A tension spring keeps a drone's landing leg locked. One of its hooks needs something to pull on, on the side of the leg's aluminium rocker.

The rocker offers a 3.0 mm hole through a 4 mm wall. From the wall's outer face to the middle of the hook's wire is 8.3 mm; the spring has to run there to clear a moving link. The wire is 1.4 mm thick and pulls square to the hole's axis, with 60 N at most. It swivels a little at every stroke and must not slip off.

Next to it, 7 mm from centre to centre, sits a pivot pin with a round head 8 mm across and 1.2 mm high. The leg lands in wet grass. Two per drone, so 400 a year.

The pull acts 8.3 mm out from the wall, so bending where the post enters the rocker decides the material. 60 N x 8.3 mm on a 3 mm shank is about 190 MPa. Stainless 303 bears that, turns well and doesn't rust.

The whole post is one turned piece. Its shank is 3.03 mm, 3 mm long, and pressed into the hole, with a small lead at its tip. Above it the body is 4.5 mm across: the step seats on the wall and sets the hook's distance, and 0.75 mm stays free beside the pivot pin's head.

The hook lies in a groove 1.5 mm wide and 1 mm deep, centred 8.3 mm up. That gives the wire 0.1 mm of play, enough to swivel. A head 1 mm thick and 4.5 mm across keeps it from slipping off.

The part in FreeCAD (millimetres):

```python
"""Lock post."""

import FreeCAD as App
import Part
from FreeCAD import Vector

SEAT_LEAD = 0.3
PRESS = 0.03
BUSH_L = 3
FORK_W = 29
SPRING_POST_D, SPRING_NECK_D, SPRING_NECK_W = 4.5, 2.5, 1.5
LOCK_Y = 22.8
Z = Vector(0, 0, 1)


def turn(profile):
    """Revolves a profile of (radius, height) about Z."""
    points = [Vector(r, 0, h) for r, h in profile]
    face = Part.Face(Part.makePolygon(points + points[:1]))
    return face.revolve(Vector(0, 0, 0), Z, 360)


POST_SEAT = 3
POST_REACH = LOCK_Y - FORK_W / 2


def post_profile(reach):
    shank, r, waist = (POST_SEAT + PRESS) / 2, SPRING_POST_D / 2, SPRING_NECK_D / 2
    collar, head = reach - SPRING_NECK_W / 2, reach + SPRING_NECK_W / 2
    return [(0, -BUSH_L), (shank - SEAT_LEAD, -BUSH_L), (shank, SEAT_LEAD - BUSH_L), (shank, 0), (r, 0), (r, collar), (waist, collar), (waist, head), (r, head), (r, head + 1), (0, head + 1)]


result = turn(post_profile(POST_REACH))
Part.show(result)
```
